Design the metal bush that hangs under an aerial's hub and carries the insulator of the lower rod. Dew from the hub runs down into it and must get out. Distances run downward from the hub's lower face.

- Hub: a flat face 48 × 50 mm with an M30 × 1.5 thread 11 mm deep. An O-ring groove in that face reaches out to 40.7 mm diameter.
- Insulator: its 28 mm rim seats at 44 mm. Its M20 × 1.5 stub reaches up to 28 mm, and a 13 mm nose to 22 mm.
- A live 5 mm pin runs up the middle from a 13 mm collar at 20 to 22 mm. It needs air round it, and standing water must stay clear of the collar.
- Load: a 100 N sideways knock on the rod, at 229 mm.
- Outdoors; changed from outside.
- 480 a year.

Threads at both ends and a bore between them make this a turned piece, in painted 6061.

The collar is 46 mm across and 14 mm high: it covers the O-ring groove and stays within the hub's 48 mm face. Its M30 stub is 10 mm long, so it ends inside the hub's wall. The relief behind the thread is the weakest section, 27.8 mm outside and 24 mm inside. There the knock gives 100 N × 229 mm over 938 mm³ = 24 MPa.

The 24 mm bore leaves 9.5 mm of air round the pin. At 30 mm it steps in to the M20 thread, and this step is the floor where water gathers, 8 mm below the live collar. A 6 mm hole leaves the bore right at the floor and falls outward by 8 degrees, whichever way the bush ends up when tightened. A 3 mm hole would be too small to drain surely: surface tension could hold back 4 × 0.072 N/m / (9810 N/m³ × 0.003 m) = 9.8 mm of water at its mouth, and the live collar would be only 7.5 mm above the mouth's middle. The 6 mm hole, with the middle of its mouth at 28 mm, holds back 4.9 mm at most, and the water stays 1.1 mm below the collar.

Outside, the body tapers from 39 to 31 mm, which still carries the insulator's whole rim.

The part in FreeCAD (millimetres):

```python
"""Lower bush. What condenses in the hub runs into this bush, and out by its weep hole.

It is drawn upside down: z = 0 is the hub's lower face, and z runs downward from there.
"""

import FreeCAD as App
import Part
from FreeCAD import Vector

LEAD = 0.5  # the weep hole's cut starts this far outside the wall
EDGE_BREAK = 0.5  # chamfer of the cut edges that a hand meets
BUSH_D, BUSH_COLLAR, BUSH_H, BUSH_CONE = 46, 14, 44, (39, 31)
BUSH_THREAD = 30
BUSH_STUB = 10
BUSH_BORE = 24
BUSH_BORE_TOP = 30
WEEP_D, WEEP_Z, WEEP_FALL, WEEP_DEPTH = 6, 28, 8, 7  # drains each lower bush at its floor; in a 3 mm hole, surface tension could hold water up to the live collar
RELIEF_W, RELIEF_DEPTH = 2.5, 1.1  # behind threads of 1.5 pitch
INSULATOR_THREAD = 20


def half_section(*points):
    """The (r, z) outline of a round piece."""
    corners = [Vector(r, 0, z) for r, z in points]
    return Part.Face(Part.makePolygon(corners + corners[:1]))


def drilled(d, depth):
    section = half_section((0, 0), (d / 2, 0), (d / 2, -depth), (0, -depth - 0.3 * d))
    return section.revolve(Vector(0, 0, 0), Vector(0, 0, 1), 360)


def threaded_stub(d, length):
    """A male thread down from a shoulder at z = 0, with its chamfer and relief."""
    return [(d / 2 - 1, -length), (d / 2, 1 - length), (d / 2, -RELIEF_W), (d / 2 - RELIEF_DEPTH, -RELIEF_W), (d / 2 - RELIEF_DEPTH, 0)]


def bush_cone(z):
    """The diameter of the bush's cone at a height."""
    return BUSH_CONE[0] + (BUSH_CONE[1] - BUSH_CONE[0]) * (z - BUSH_COLLAR) / (BUSH_H - BUSH_COLLAR)


def make_bush():
    section = half_section((BUSH_BORE / 2, -BUSH_STUB), *threaded_stub(BUSH_THREAD, BUSH_STUB), (BUSH_D / 2, 0), (BUSH_D / 2, BUSH_COLLAR - 1), (BUSH_D / 2 - 1, BUSH_COLLAR),
                           (BUSH_CONE[0] / 2, BUSH_COLLAR), (BUSH_CONE[1] / 2, BUSH_H), (INSULATOR_THREAD / 2, BUSH_H), (INSULATOR_THREAD / 2, BUSH_BORE_TOP), (BUSH_BORE / 2, BUSH_BORE_TOP))
    bush = section.revolve(Vector(0, 0, 0), Vector(0, 0, 1), 360)
    rims = [e for e in bush.Edges if isinstance(e.Curve, Part.Circle)]
    outer = [max((e for e in rims if abs(e.CenterOfMass.z - z) < 1e-3), key=lambda e: e.Curve.Radius) for z in (0, BUSH_H)]
    return bush.makeChamfer(EDGE_BREAK, outer)


WEEP = App.Placement(Vector(-bush_cone(WEEP_Z) / 2, 0, WEEP_Z),
                     App.Rotation(Vector(0, 1, 0), WEEP_FALL - 90) * App.Rotation(Vector(0, 0, 1), -90))

weep_hole = drilled(WEEP_D, WEEP_DEPTH + LEAD)
weep_hole.Placement = WEEP * App.Placement(Vector(0, 0, LEAD), App.Rotation())

result = make_bush().cut(weep_hole)
Part.show(result)
```
